Design the barrel inside one half of a pool robot's roller. Measure from its outer end; the other, independently turning half begins at 159 mm.

At the outer end a plug is cemented in. Its spigot is 55.5 mm across and 14 mm long, and its 68 mm rim stays outside. It brings up to 2.3 N m from the drive. At the inner end the barrel runs on a fixed 10 mm steel axle at 50 rpm, in water.

A foam sleeve with a plain 58 mm bore and a soft finned sleeve of 58.5 mm bore are pushed on from the inner end. Neither may slip round; the finned one can be shaped to match your barrel. Inside goes a soft foam float, 55 mm across and 125 long. The barrel must flood and drain. It carries up to 125 N. 80,000 a year.

Loads are small: 125 N spread along a 60 mm tube gives under 1 MPa. Moulding and the sleeves set the shape.

The barrel is 60 mm across, so both sleeves are stretched on. Six ribs, 1.8 mm high, key them. The mould parts along the axis, which keeps the barrel free of draft, so the sleeves grip evenly and don't creep toward a thin end. A slide draws the bore from the outer end. Its taper takes the wall from 2.2 mm at the plug to about 3.7 mm at the closed end.

That end is 2.5 mm thick and has a hub 14 mm long with a 10.3 mm bore, so ABS runs on the wet axle. It is a poor bearing plastic: half of the 125 N on 10 by 13 mm is 0.5 MPa, at 26 mm/s. Its wear in gritty water must be tested before the mould is made; if it is too fast, the hub grows to take an acetal bush. Only the hub's nose faces the other half. The ribs are bevelled there to lead the sleeves on. The hub's bore is bevelled at its nose too, which takes a second, short slide from the inner end. Three 10 mm holes let water in and out.

The model, in OpenSCAD:

```openscad
// Roller core. Half of a roller; z = 0 at its open end. Its closed end runs on the axle, against the other half.

$fn = 192;
eps = 0.01;

THIN_WALL = 2.5;
CORNER = 0.5;
ROLLER_END = 161;
CORE_D = 60;
CORE_WALL = 2.2;
CORE_RIBS = 6;
CORE_RIB_H = 1.8;
CORE_GAP = 0.3;
PLUG_WEB = 2;
PLUG_DEPTH = 14;
AXLE_D = 10;

CORE_BORE = CORE_D / 2 - CORE_WALL;
CORE_L = ROLLER_END - PLUG_WEB - 1;
CORE_DRAINS = [60, 180, 300];  // the core floods and drains through these

bore = AXLE_D / 2 + 0.15;
nose = ROLLER_END - PLUG_WEB - CORE_GAP / 2;
floor_z = CORE_L - THIN_WALL;

// The section of a core of diameter d, with the ribs that key foam and brush.
module ribbed(d) {
    circle(d = d);
    for (i = [0 : CORE_RIBS - 1])
        rotate(i * 360 / CORE_RIBS)
            translate([d / 2 + CORE_RIB_H, 0])
                polygon([[0, -0.8], [0, 0.8], [-3, 3.2], [-3, -3.2]]);
}

// Section of the hub around the axle, drawn past the axis.
module hub_section() {
    polygon([
        [-10, nose - PLUG_DEPTH],
        [bore + 2.5, nose - PLUG_DEPTH],
        [bore + 2.7, CORE_L],
        [bore + 2.6, nose],
        [-10, nose]
    ]);
}

// The drafted hollow around the hub, with rounded corners at its floor.
module hollow() {
    r = CORNER * CORE_WALL;
    rotate_extrude()
        intersection() {
            translate([0, -1]) square([CORE_D, CORE_L]);
            offset(r = r) offset(delta = -r)
                difference() {
                    polygon([
                        [-5, -5],
                        [CORE_BORE + 5.5, -5],
                        [CORE_BORE, 0.5],
                        [CORE_BORE - floor_z * tan(0.55), floor_z],
                        [-5, floor_z]
                    ]);
                    hub_section();
                }
        }
}

// The end of the hub that stands out of the closed end.
module hub_end() {
    rotate_extrude()
        intersection() {
            hub_section();
            translate([0, CORE_L - 1]) square(CORE_D);
        }
}

module end_chamfer() {
    rotate_extrude()
        polygon([
            [CORE_D / 2 - 0.8 - eps, CORE_L + eps],
            [CORE_D, CORE_L + eps],
            [CORE_D, CORE_L - 0.8 - CORE_D / 2]
        ]);
}

module axle_bore() {
    rotate_extrude()
        polygon([
            [0, nose + eps],
            [bore + 0.4, nose + eps],
            [bore + 0.4, nose],
            [bore, nose - 0.4],
            [bore + 0.13, nose - PLUG_DEPTH + 0.5],
            [bore + 0.6, nose - PLUG_DEPTH],
            [bore + 0.6, nose - PLUG_DEPTH - eps],
            [0, nose - PLUG_DEPTH - eps]
        ]);
}

module core() {
    difference() {
        union() {
            difference() {
                linear_extrude(CORE_L) ribbed(CORE_D);
                end_chamfer();
                hollow();
            }
            hub_end();
        }
        axle_bore();
        for (angle = CORE_DRAINS)
            rotate(angle)
                translate([18, 0, floor_z - eps])
                    cylinder(d = 10, h = THIN_WALL + 2 * eps);
    }
}

core();
```
